Please design the middle rail for the right-hand side of a stair landing, outdoors at -40 to +40 °C. Each building has two landings, one rail on each, and we build 40 buildings a year: 80 rails.

It runs level between two posts of 50 mm square tube and is fixed to their flat inner faces. Measured out from the building's end wall, the first post stands from 15 to 65 mm. The second stands from 2,100 to 2,150 on the front landing and from 2,125 to 2,175 on the rear one. The same rail must fit both.

Its centre lies 636 mm above the walking surface, between a toe board 145 mm high and a handrail centred at 1,121. Someone may lean on it with 300 N at mid-span. The open door leaf can also swing against it.

A straight tube welded across the posts' faces is enough here, so the rail is cut from stock with two square saw cuts, and painted after welding. Round tube is comfortable to hold and leaves no ledge for snow.

Each end is closed by a steel disc 18.5 mm across and 3 mm thick, let in flush and welded all round; the weld and the tube's sawn edge are then ground smooth, which leaves the length as it is. Open ends would let rain and snow into the bore, where the paint doesn't reach, and on the front landing a raw sawn edge would face whoever climbs the stair.

The length is 2,135 mm, from 15 to 2,150 mm off the wall. On the front landing the ends are flush with the posts' outer faces. On the rear one the rail still covers 25 mm of the second post, which leaves room for a weld, so one length serves both.

The tube is 25 x 3 in S235. Over the longer clear span of 2,060 mm, 300 N at the middle gives 300 x 2,060 / 4 = 155 N m. Divided by 1,022 mm³ that is 151 MPa, even if the welds are counted as hinges. A 2 mm wall would bring it to about 200 MPa, too near the yield of 235. The blow of a door caught by the wind is not covered by this sum and should be tried.

The model, in build123d:

```python
"""Side rail. Its axis is y: y = 0 is the outer end, 2150 off the end wall, and +y runs toward the wall."""

from build123d import *

GRID_W = 150
GRID_INSET = 60
LANDING_OUT = 2150
LANDING_IN = GRID_W / 2 - GRID_INSET
RAIL_D = 25
RAIL_WALL = 3
END_DISC_T = 3


def disc(d, u=0, v=0):
    return Face(Wire.make_circle(d / 2, Plane((u, v, 0))))


def extrude_on(plane, sketch, start, end, mode=Mode.ADD):
    faces = sketch if isinstance(sketch, list) else [sketch]
    extrude([plane.offset(min(start, end)) * face for face in faces], abs(end - start), dir=plane.z_dir, mode=mode)


def extrude_y(sketch, y0, y1, mode=Mode.ADD):
    """The sketch is drawn in (x, z)."""
    extrude_on(Plane.XZ, sketch, -y0, -y1, mode)


length = LANDING_OUT - LANDING_IN

with BuildPart() as tube:
    extrude_y(disc(RAIL_D), 0, length)
    # The bore stops at the end discs; they are cut 18.5 across, and their welds fill the gap round them
    extrude_y(disc(RAIL_D - 2 * RAIL_WALL), END_DISC_T, length - END_DISC_T, Mode.SUBTRACT)

result = tube.part
```
